The middle wrist joint of a robot arm needs a shell that hangs on the joint before it. Measure from the crossing of its own axis z and the previous joint's axis x. At x = 80.65 that joint's flange enters with a Ø80 spigot, 9 mm long, with eight radial M3 threads 4 mm in, one 5° out of step. Ø87 sliding rings cover 8.5 mm behind this face and 2 mm of the shell's other end, at z = −54. Inside, a gear unit and plate of Ø80 seat at z = −24.5 with twelve M3 screws on Ø74; a Ø52 stator spans z = −19.5 to 0.5; an end plate with a Ø50 spigot rests at z = 7 with three M3 screws on Ø58, at 90°, 180° and 330° from x about z. The cap's plane crosses z = 31.5 and rises 20° toward x. Worst loads are 170 N m bending and 110 N m twist. The shell must be earthed; 4,000 a year.

The long side port makes this an awkward shape to mill from solid, and its room is wider than its mouth. I cast it in A356 in a gravity die with a sand core, then bore the seats.

The spigot's socket is the thinnest loaded ring, 3.5 mm between Ø80 and Ø87. Bending gives 170,000 / (π × 41.75² × 3.5) = 9 MPa there, before the screw holes. Twist puts 110,000 / (8 × 40) = 344 N on each radial screw. Bending loads the worst of them along the port with up to 2 × 170,000 / (8 × 40) = 1,063 N. Together that is 1,117 N, under half of the 2,400 N or so at which an M3 screw of class 8.8 shears. The screws are countersunk so that their heads lie under the sliding ring, and the odd one clocks the joint.

The barrel's wall is 4 mm at the mouth and the port's 4.7. A 9 mm bulkhead gives the gear's M3 screws ample thread, and a cup with a 7 mm wall holds the stator. The seats step down from Ø80 to Ø52.1 and Ø50, so all are bored from the output end. Behind the port's ring seat a tapped hole with a spot face takes the earthing screw on bare metal.

The model, in CadQuery:

```python
"""Wrist 2 housing."""

import math
import cadquery as cq

SHOULDER_STEP, ELBOW_STEP, WRIST_OFFSET = 176, 137, 174.15
WRIST_STEP = WRIST_OFFSET - SHOULDER_STEP + ELBOW_STEP
SUNK_HEAD, SUNK = 6.72, 0.15  # a countersunk M3 head, and how far it lies under the face
EDGE, EDGE_RUN = 0.3, 1.2  # cut edges that a hand meets are broken; beside a cast skin the tool runs on past its scatter
BOND = 0.05
CLOSE = 0.005
SLIDE_LAP = 2.5
SPIGOT, SEAM_GAP, SEAM_SCREW_Z = 9, 0.5, -4
LEAD_SLOT_R = 3
GEAR_SCREWS = 12
EARTH_SCREW_Z, SPOT_FACE = -12, 0.3  # the earthing screw behind each wrist seam

# the wrist seam: a spigot in a socket, with a ring of radial screws
seam_r, pilot, screws, back = 45.5, 40, 8, -8.5
step = seam_r - 2
bore = pilot - 3

# z is the joint's axis, with the output below and the cap above; the side port points along +x at z = 0
r, wall, blend = 46, 4, 8
output = -54.5  # seam faces
port = WRIST_STEP + output  # wrist 2 has a longer port
rim, rim_slope = 31.5, 20  # the cap's seat: height on the axis, slope
gear_r, fixed_circle = 40, 37
bulkhead, stator_r = 9, 26
plate_screws = (90, 180, 330)  # angles of the rear plate's screws in the motor cup
nose = output + SEAM_GAP
brim_z = -30.5
ledge = -24.5
stack_top = 0.5
cup_top = 7
cup_r = stator_r + 7
mouth = r - wall
plate_r = mouth - 1.5
lead_z = stack_top + 2

BACK_PLANE = cq.Plane(origin=(0, 0, 0), xDir=(-1, 0, 0), normal=(0, 1, 0))
PORT_PLANE = cq.Plane(origin=(0, 0, 0), xDir=(0, 0, 1), normal=(0, 1, 0))  # sections about the side port: radius, then x
SOCKET_PLANE = cq.Plane(origin=(port, 0, 0), xDir=(0, 0, 1), normal=(0, 1, 0))


def turned(points, plane):
    return cq.Workplane(plane).polyline(points).close().revolve(360, (0, 0, 0), (0, 1, 0))


def band(inner, outer, low, high):
    return [(inner, low), (outer, low), (outer, high), (inner, high)]


def edge_break(r, z, into):
    """What is turned off the edge between a face and the cast skin; into is +1 where the metal lies above the face."""
    before, after = z - into * EDGE, z + into * EDGE_RUN
    return [(r - 2 * EDGE, before), (r - EDGE + EDGE_RUN, after), (r + 3, after), (r + 3, before)]


# A barrel with a side port, blended where they meet.
skin = (
    turned(band(0, r, nose - 10, r + 30), BACK_PLANE)
    .union(turned(band(0, seam_r, 0, port + 10), PORT_PLANE))
    .edges("%BSPLINE")
    .fillet(blend)
)
slope = math.tan(math.radians(rim_slope))
end = port + back
envelope = (
    cq.Workplane("XZ")
    .polyline([(-60, nose), (end, nose), (end, rim + end * slope), (-60, rim - 60 * slope)])
    .close()
    .extrude(60, both=True)
)

# The cast room behind the socket, and the bore through it.
room_r, room_end = seam_r - wall - 0.7, port + back - 6
port_room = (
    cq.Workplane(PORT_PLANE)
    .moveTo(0, 0)
    .lineTo(room_r, 0)
    .lineTo(room_r, room_end - 3)
    .tangentArcPoint((-3, 3))
    .lineTo(bore, room_end)
    .lineTo(bore, port + 30)
    .lineTo(0, port + 30)
    .close()
    .revolve(360, (0, 0, 0), (0, 1, 0))
)

# The room as cast: gear chamber, bulkhead, motor cup and mouth with their machining stock, and the port
stock = 2
chamber, floor = gear_r - stock, ledge + bulkhead
under, over, cup_bore = ledge - stock, cup_top + stock, stator_r - 0.5 - stock
barrel_room = (
    cq.Workplane(BACK_PLANE)
    .moveTo(0, nose - 30)
    .lineTo(chamber, nose - 30)
    .lineTo(chamber, under + 0.1 - 3)
    .tangentArcPoint((-3, 3))
    .lineTo(cup_bore + 1, under + 0.1)
    .lineTo(cup_bore + 1, floor - 0.1)
    .lineTo(mouth - 3, floor - 0.1)
    .tangentArcPoint((3, 3))
    .lineTo(mouth, cup_top)
    .lineTo(plate_r, cup_top + 1)
    .lineTo(plate_r, r + 35)
    .lineTo(0, r + 35)
    .close()
    .revolve(360, (0, 0, 0), (0, 1, 0))
)
motor_cup = (
    cq.Workplane(BACK_PLANE)
    .moveTo(cup_bore, under)
    .lineTo(mouth + 2 - 1.5, under)
    .tangentArcPoint((1.5, 1.5))
    .lineTo(mouth + 2, floor - 1.5)
    .tangentArcPoint((-1.5, 1.5))
    .lineTo(cup_r + 3, floor)
    .tangentArcPoint((-3, 3))
    .lineTo(cup_r, over)
    .lineTo(cup_bore, over)
    .close()
    .revolve(360, (0, 0, 0), (0, 1, 0))
)
room = port_room.union(barrel_room).cut(motor_cup)

# Gear seat, stator seat and the rear plate's pilot, from the nose inward. The gear seat centres both the reducer and the front plate.
bores = turned(
    [
        (0, nose),
        (gear_r + 1, nose),
        (gear_r + 0.5, nose + 0.5),
        (gear_r + 0.5, brim_z - 9),
        (gear_r + CLOSE, brim_z - 8),
        (gear_r + CLOSE, ledge),
        (stator_r + BOND + 0.5, ledge),
        (stator_r + BOND, ledge + 0.5),
        (stator_r + BOND, stack_top),
        (stator_r - 1, stack_top),
        (stator_r - 1, cup_top),
        (mouth, cup_top),
        (mouth, r + 35),
        (0, r + 35),
    ],
    BACK_PLANE,
)

# Open at the top of the motor cup, so that the motor's lead is laid in with its plug on
half = LEAD_SLOT_R + 0.5
lead_slot = (
    cq.Workplane("YZ")
    .moveTo(-half, cup_top + 1)
    .lineTo(-half, lead_z)
    .tangentArcPoint((LEAD_SLOT_R, -LEAD_SLOT_R))
    .lineTo(half - LEAD_SLOT_R, lead_z - LEAD_SLOT_R)
    .tangentArcPoint((LEAD_SLOT_R, LEAD_SLOT_R))
    .lineTo(half, cup_top + 1)
    .close()
    .extrude(cup_r + 1)
)

# The step beyond the gap on which the slide ring runs.
high = nose + SLIDE_LAP
slide_step = turned(
    [(step - 0.6, nose - 0.3), (r + 1, nose - 0.3), (r + 1, high), (step, high), (step, nose + 0.3)],
    BACK_PLANE,
)

casting = (
    skin.intersect(envelope)
    .cut(room)
    .cut(bores)
    .cut(lead_slot)
    .cut(slide_step)
    .cut(turned(edge_break(r, high, 1), BACK_PLANE))
    .cut(turned(edge_break(seam_r, back, -1), SOCKET_PLANE))
)

# The end of the port, and the spigot's seat.
socket = turned([(bore, back), (bore, 0), (step - 0.3, 0), (step, -0.3), (step, back)], SOCKET_PLANE)
spigot_seat = turned(
    [(0, 0.5), (pilot + 1, 0.5), (pilot, -0.5), (pilot, -SPIGOT), (0, -SPIGOT)],
    SOCKET_PLANE,
)
casting = casting.union(socket).cut(spigot_seat)

# One screw stands out of step, which clocks the seam.
sink_r, clear_r = SUNK_HEAD / 2 + SUNK, 1.7
seam_screw = (
    cq.Workplane("XZ", origin=(port + SEAM_SCREW_Z, 0, -step))
    .polyline([
        (0, -0.5),
        (sink_r + 0.5, -0.5),
        (clear_r, sink_r - clear_r),
        (clear_r, step - pilot + 0.5),
        (0, step - pilot + 0.5),
    ])
    .close()
    .revolve(360, (0, 0, 0), (0, 1, 0))
)
for k in range(screws):
    angle = (k + 0.5) * 360 / screws + 5 * (k == 0)
    casting = casting.cut(seam_screw.rotate((0, 0, 0), (1, 0, 0), angle))

earth_top = seam_r + 1
earth_depth = seam_r - bore + 1.5
earth_screw = turned(
    [
        (0, 0.5),
        (3, 0.5),
        (3, -SPOT_FACE - 1),
        (1.5, -SPOT_FACE - 1),
        (1.5, -earth_depth),
        (0, -earth_depth),
    ],
    cq.Plane(origin=(port + EARTH_SCREW_Z, 0, earth_top), xDir=(1, 0, 0), normal=(0, -1, 0)),
)
casting = casting.cut(earth_screw)

gear_screws = (
    cq.Workplane("XY", origin=(0, 0, ledge - 0.5))
    .polarArray(fixed_circle, 15, 360, GEAR_SCREWS)
    .circle(1.5)
    .extrude(bulkhead + 1.5)
)
casting = casting.cut(gear_screws)

plate_screw = (
    cq.Workplane("XZ", origin=(cup_r - 4, 0, cup_top))
    .polyline([(0, 0.5), (1.5, 0.5), (1.5, -7.5), (1.25, -7.5), (1.25, -8.5), (0, -9.25)])
    .close()
    .revolve(360, (0, 0, 0), (0, 1, 0))
)
for angle in plate_screws:
    casting = casting.cut(plate_screw.rotate((0, 0, 0), (0, 0, 1), angle))

result = casting
```
